- Houses the cell of a toy aircraft's slide-in battery pack.
- Datum: middle of the pack's inner end; x toward the hand, z up.
- Bay: 32 mm wide, 10.1 mm high at its mouth (x 18.5), narrowing inward by 0.7° a side. Its floor is 5.2 mm below the axis; its roof is open between y ±11.9, but for two walls that flank the socket at y ±2.65 to ±3.55, as far aft as x 4.5.
- Cell: soft pouch, 17 (x) x 25 x 5.5 mm, with 0.8 mm foam on both broad faces. It swells by 0.55 mm and needs air at the inner end, with no opening over 1 mm wide.
- Socket, above the pack: 7 x 5 x 2.9 mm, front at x 0, contacts at z 6; flange 6.2 x 1 mm at its back. Plugging and unplugging load it with 10 N. Glue keeps it down on the case. Two 0.8 mm leads run aft.
- A circuit board closes the rear at x 21.5. The cap behind it takes 1.4 mm screws at y ±18; its rim starts at x 18.5.
- 400,000 a year.

The pouch needs a stiff box open at one end, so I mould a deep ABS sleeve, 31.8 x 9.5 mm and 21.5 mm long. Its 0.7° draft matches the bay, and the pack is no looser at its inner end than at the mouth. Two low ribs underneath slide on the bay's floor.

Walls of 1.05 mm leave at least 6.9 mm inside. That gives the pouch 1.4 mm of foam-filled room against 0.55 mm of swelling. Inner ribs centre it with 0.3 mm a side. Forty slots, 1.8 x 0.85 mm, let in air at the end.

A cradle on the closed roof holds the socket's flange with 0.05 mm of play fore and aft. The front ears overlap the flange by 0.55 mm a side over some 2 mm of height, so 10 N gives about 5 MPa. A channel behind it guides the leads.

Lugs 1.2 mm thick at y ±18 have 1.6 mm holes. The screws pass through them and clamp the board between case and cap.

CAD program (build123d, mm):

```python
"""Cartridge case."""

import math
from functools import cache
from build123d import *

ABOVE = (Align.CENTER, Align.CENTER, Align.MIN)
CASE_WALL = 1.05
FACE_T = 1.2
FACE_R = 1.3
CASE_W, CASE_H, CASE_L, CASE_R = 31.8, 9.5, 21.5, 3
CASE_SLOPE = math.tan(math.radians(0.7))
RIB_Y, RIB_W, RIB_H, RIB_BEARS = 10.4, 1.8, 0.4, 13
VENT, VENT_PITCH, VENT_COUNT = (1.8, 0.85), (2.9, 1.75), (10, 4)
CAP_AT = 18.5
EAR_Y, LUG_D, LUG_T, CLEAR_D = 18, 3.6, 1.2, 1.6
SOCKET_W = 5
SOCKET_L = 7
FLANGE_W = 6.2
FLANGE_T = 1
CRADLE_WALL, CRADLE_TOP, CRADLE_PLAY, CHANNEL_W, CHANNEL_TOP = CASE_WALL, 6.9, 0.05, 3, 6
CELL = (17, 25, 5.5)
CELL_AT, CELL_PLAY, CELL_RIB_T = FACE_T + CELL[0] / 2, 0.3, 0.95


def tapered(rows):
    """A drafted block through rectangles (z, x0, x1, y0, y1)."""
    with BuildPart() as block:
        for z, x0, x1, y0, y1 in rows:
            with BuildSketch(Plane(((x0 + x1) / 2, (y0 + y1) / 2, z))):
                Rectangle(x1 - x0, y1 - y0)
        loft(ruled=True)
    return block.part


@cache
def case_body(wall=0.0):
    """The cartridge's sleeve as a solid; with wall, the room in it."""
    with BuildPart() as sleeve:
        for x in (FACE_T if wall else 0, CASE_L + wall):
            less = 2 * (wall + (CASE_L - x) * CASE_SLOPE)
            with BuildSketch(Plane.YZ.offset(x)):
                RectangleRounded(CASE_W - less, CASE_H - less, CASE_R - wall)
        loft()
    return sleeve.part


def socket_cradle():
    """On the outside of the closed roof: a slot that holds the socket's flange against push and pull, and a channel for its leads"""
    foot, front, rear = CASE_H / 2 - CASE_WALL / 2, SOCKET_L - FLANGE_T - CRADLE_PLAY, SOCKET_L + CRADLE_PLAY

    def room(x0, x1, width):
        return tapered([(z, x0 - more, x1 + more, -width / 2 - more, width / 2 + more) for z, more in ((foot, 0), (CRADLE_TOP - 0.5, 0.02), (CRADLE_TOP, 0.3))])

    with BuildPart() as cradle:
        for x0, x1, width, top in ((front - CRADLE_WALL, rear + CRADLE_WALL, FLANGE_W + 2 * CRADLE_PLAY, CRADLE_TOP), (rear, CAP_AT - 0.5, CHANNEL_W, CHANNEL_TOP)):
            with Locations(((x0 + x1) / 2, 0, foot)):
                Box(x1 - x0, width + 2 * CRADLE_WALL, top - foot, align=ABOVE)
        add([room(0, SOCKET_L, SOCKET_W + 2 * CRADLE_PLAY), room(front, rear, FLANGE_W + 2 * CRADLE_PLAY), room(SOCKET_L - FLANGE_T, CASE_L, CHANNEL_W)], mode=Mode.SUBTRACT)
    return cradle.part


@cache
def make_cartridge_case():
    with BuildPart() as case:
        add(case_body())
        fillet(case.edges().group_by(Axis.X)[0], FACE_R)
        # Guide ribs, with a lead-in
        for y in (RIB_Y, -RIB_Y):
            for x, high in ((FACE_R + 0.1, -0.2), (FACE_R + 1.1, RIB_H), (CASE_L, RIB_H)):
                grow = (x - RIB_BEARS) * CASE_SLOPE
                with BuildSketch(Plane.YZ.offset(x)):
                    with Locations((y, 0.4 - CASE_H / 2)):
                        Rectangle(RIB_W + 2 * grow, 0.4 + high + grow, align=(Align.CENTER, Align.MAX))
            loft(ruled=True)
        # Lugs for the cap's screws
        with BuildSketch(Plane.YZ.offset(CASE_L - LUG_T)):
            SlotCenterToCenter(2 * EAR_Y, LUG_D)
            with Locations((EAR_Y, 0), (-EAR_Y, 0)):
                Circle(CLEAR_D / 2, mode=Mode.SUBTRACT)
        extrude(amount=LUG_T)
        add(socket_cradle())
        add(case_body(CASE_WALL), mode=Mode.SUBTRACT)
        # Two ribs centre the cell
        edge, root = CELL[1] / 2 + CELL_PLAY, CASE_W / 2 - CASE_WALL + 0.2
        for way in (1, -1):
            for x, inner, thick in ((FACE_T - 0.1, edge, CELL_RIB_T + 0.23), (CELL_AT, edge + 0.1, CELL_RIB_T + 0.07), (CELL_AT + 4, root - 0.25, CELL_RIB_T)):
                with BuildSketch(Plane.YZ.offset(x)):
                    with Locations((way * (inner + root) / 2, 0)):
                        Rectangle(root - inner, thick)
            loft(ruled=True)
        # Vents
        with BuildSketch(Plane.YZ):
            with GridLocations(*VENT_PITCH, *VENT_COUNT):
                SlotOverall(*VENT)
        extrude(amount=FACE_T + 0.2, mode=Mode.SUBTRACT)
    return case.part


result = make_cartridge_case()
```
